A spraying drone lands on two tubular skids. Between its two legs, each skid needs a soft cover that meets the ground first.

Take the middle of the skid as datum. The skid tube is 30 mm outside. Clamps for the legs, 37 mm across, sit on it with their inner ends 127.5 mm either side of the middle. They must stay off hard ground when the machine stands. Other covers, beyond the clamps, share the load. This one's share is about 120 N standing and 720 N in a hard landing on one skid.

It slides on from the tube's end before the clamps are closed. Expect mud, stones, spray chemicals and washing down. The yearly need is 240.

Foam tube does this with one cut. I take it with a 30 mm bore, to fit the skid, and bond it so that it can't creep along.

The outside diameter follows from the clamps. At 44 mm the foam stands 3.5 mm beyond their 37 mm, so it can be squeezed by half its 7 mm wall before a clamp touches flat ground. If the contact is 20 mm wide, 120 N presses with about 24 kPa, and a hard landing with 142 kPa. The foam's grade has to be chosen for that and tested.

The length is 254 mm in a space of 255, which leaves 0.5 mm at each end for the saw's tolerance. Foam wears on stones. Bonded and shut in between the clamps, a worn length has to be cut away. The new one is slit along one side, so that it goes on with the clamps closed, and is bonded with the slit on top.

CAD program (CadQuery, mm):

```python
"""Middle sleeve. Drawn along z from one end, at z = 0; the skid's middle is at z = 127."""

import cadquery as cq

LEG_X = 158
LEG_D, FOAM_D = 30, 44
FOAM_WALL = (FOAM_D - LEG_D) / 2
TEE_RUN = 30

FOAM_GAP = TEE_RUN + 1
MIDDLE_FOAM_L = 2 * (LEG_X - FOAM_GAP)
d = FOAM_D
wall = FOAM_WALL
length = MIDDLE_FOAM_L

result = cq.Workplane("XY").circle(d / 2).circle(d / 2 - wall).extrude(length)
```
